This part lies across the front of a pitching machine and gives it two of its three feet. Measure from the upright 25 mm round stub that will be welded on top of it and carries the frame.

The third foot is 769 mm behind the stub, in line with it. The coach treads 463 mm behind the stub and 90 mm to his side, with up to 500 N, and the machine must stay down. On soft ground it is also pinned by two vertical M10 stakes.

Soft caps push over both ends. They have a 27.6 mm bore, are 29 mm deep, want 1 mm of stretch and add 4 mm to each end. Overall width with caps: 650 mm at most. Outdoor use; 4,000 a year.

The tread is off to one side, so the leg is too: 344 mm towards the coach and 228 mm the other way. At the tread the tipping line then lies 344 x (1 - 463/769) = 137 mm out, against the foot's 90. With 228 mm on both sides it would lie at 91 mm, with nothing in hand. With caps the leg is 580 mm wide.

It is 28.6 x 1.5 mm S235 tube, which suits the caps. The coach-side foot carries about 158 N, so the tube sees 158 x 0.344 = 54 N·m at the stub, or 66 MPa.

Two 11 mm holes pass straight down through both walls for the stakes. They sit 42 mm from the ends, which leaves 7.5 mm between hole and cap. The tube is sawn, drilled in a jig and powder-coated once the stub is welded on.

CAD program (CadQuery, mm):

```python
"""Front leg."""

import cadquery as cq

TUBE = 28.6
WALL = 1.5
LEG_NEAR, LEG_FAR, STAKE_IN = 228, 344, 42
STAKE_HOLE = 11
FRONT_LEG_HOLES = [(0, y) for y in (STAKE_IN - LEG_NEAR, LEG_FAR - STAKE_IN)]  # for M10 ground stakes

tube = (
    cq.Workplane("XZ", origin=(0, -LEG_NEAR, 0))
    .circle(TUBE / 2)
    .circle(TUBE / 2 - WALL)
    .extrude(-(LEG_NEAR + LEG_FAR))
)

stake_holes = (
    cq.Workplane("XY")
    .pushPoints(FRONT_LEG_HOLES)
    .circle(STAKE_HOLE / 2)
    .extrude(TUBE, both=True)
)

result = tube.cut(stake_holes)
```
